- The visible upper body of a pallet that carries film rolls on roller conveyors in a cleanroom.
- Datum: centre of the pallet's underside.
- Base plate: 430 mm (travel direction) x 700 mm, 4 mm thick. Over the last 30 mm at each end it turns up by 3 mm.
- Two uprights stand on the base plate and carry the roll: 218 mm wide along the travel, 12 mm thick, centred 322 mm to each side. They are in place before this part goes on, from above.
- The largest roll hangs down to 100 mm above the underside.
- Conveyor stop: a blade 120 mm wide presses on either end up to a height of 23 mm, with 510 N.
- Side guides rub on the two sides along the travel, between heights of 16 and 34 mm. They stand 704 mm apart. Their ramps push a pallet that comes in off centre at its leading corner, with up to 510 N.
- Wiped clean often; 20 a year.

The uprights take the roll's weight straight to the base plate, so this part only has to close the pallet and give it faces for stops and guides. A shallow upturned tray is enough: 2 mm stainless 304, laser cut, four sides bent down, polished, and welded to the base plate. It keeps no coating for the guides to scrape off.

Its top lies 48 mm above the underside. The sides then cover the guides' 16 to 34 mm with some to spare, and the largest roll still clears the top by 52 mm. Outside it measures 430 x 700 mm, which leaves 2 mm to each guide.

The lower edge follows the base plate: the sides along the travel rise with its turned-up ends, and the end faces start at 7 mm. The blade still meets 16 mm of each end's height.

Two slots of 219 x 13 mm let the pan drop over the uprights with 0.5 mm all round.

Below their bends the sides run on to 0.2 mm from the end faces. Sides that stop level with their bends would leave a slit of 2 mm at each corner, where dirt and wiping liquid get inside and the guides meet a cut edge. The bends also leave a hole of 4 x 4 mm in each corner of the top. The program shows the corners before welding: seams and holes are welded shut and ground before polishing. The end faces then take the guides' push in their own plane. The gap round the uprights opens into the hollow too, and gets a bead of silicone-free sealant once the pan is welded on all round.

The base plate has two openings of 320 x 130 mm, which leave the hollow open from below. Its designer is asked to leave them out, which adds 2.6 kg to the plate. Until that is done, the pallet is closed only at its top and sides.

CAD program (FreeCAD, mm):

```python
"""Pallet pan."""

import math
import FreeCAD as App
import Part
from FreeCAD import Vector

BEND_R = {1: 1, 1.5: 1.5, 2: 2, 3: 4, 4: 5}  # inside radius for each sheet thickness
SKIN = 2
PALLET_L = 430
PALLET_W = 700
PALLET_H = 48
PALLET_T = 4
SKID_L = 30
SKID_RISE = 3
UPRIGHT_Y = 322
UPRIGHT_W = 218
UPRIGHT_T = 12
SEAM = 0.2  # between side and end face, for the weld


def box(x0, x1, y0, y1, z0, z1):
    """A box between its limits."""
    return Part.makeBox(x1 - x0, y1 - y0, z1 - z0, Vector(x0, y0, z0))


def folded(half, low, high, reach, t):
    """A sheet bent down at x = -half and x = half, from y = -reach to y = reach."""
    r = BEND_R[t]
    u, v = half - r - t, high - r - t  # centre of the bend at +x

    def point(px, pz):
        return Vector(px, -reach, pz)

    def line(a, b):
        return Part.LineSegment(point(*a), point(*b)).toShape()

    def arc(side, radius):
        d = radius * math.sqrt(0.5)
        return Part.Arc(
            point(side * (u + radius), v),
            point(side * (u + d), v + d),
            point(side * u, v + radius),
        ).toShape()

    inner = half - t
    section = Part.Wire([
        line((half, low), (half, v)),
        arc(1, r + t),
        line((u, high), (-u, high)),
        arc(-1, r + t),
        line((-half, v), (-half, low)),
        line((-half, low), (-inner, low)),
        line((-inner, low), (-inner, v)),
        arc(-1, r),
        line((-u, high - t), (u, high - t)),
        arc(1, r),
        line((inner, v), (inner, low)),
        line((inner, low), (half, low)),
    ])
    return Part.Face(section).extrude(Vector(0, 2 * reach, 0))


x, y, bend, hem = PALLET_L / 2, PALLET_W / 2, BEND_R[SKIN] + SKIN, PALLET_T + SKID_RISE

SKID = [(x - 0.5, hem), (x - SKID_L, PALLET_T), (SKID_L - x, PALLET_T), (0.5 - x, hem)]  # the plate's upper face

part = folded(y, PALLET_T, PALLET_H, x - bend, SKIN).rotated(Vector(0, 0, 0), Vector(0, 0, 1), 90)
sides = [
    box(SKIN + SEAM - x, x - SKIN - SEAM, side, side + SKIN, PALLET_T, PALLET_H - bend - 1)
    for side in (-y, y - SKIN)
]  # below their bends the sides run on to the ends
part = part.multiFuse(sides).removeSplitter()

corners = [Vector(u, -y - 1, v) for u, v in [*SKID, (-x, 0), (x, 0)]]
plate = Part.Face(Part.makePolygon([*corners, corners[0]])).extrude(Vector(0, 2 * y + 2, 0))
part = part.cut(plate)

ends = [
    box(face, face + SKIN, 0.5 - y, y - 0.5, hem, PALLET_H - bend - 1)
    for face in (-x, x - SKIN)
]  # the ends reach across the corners; the seam and the hole in the top at each are welded shut and ground
part = part.multiFuse([folded(x, hem, PALLET_H, y - bend, SKIN), *ends]).removeSplitter()

w, t = (UPRIGHT_W + 1) / 2, (UPRIGHT_T + 1) / 2
for spot in (-UPRIGHT_Y, UPRIGHT_Y):
    part = part.cut(box(-w, w, spot - t, spot + t, PALLET_H - SKIN - 1, PALLET_H + 1))

result = part.removeSplitter()
Part.show(result)
```
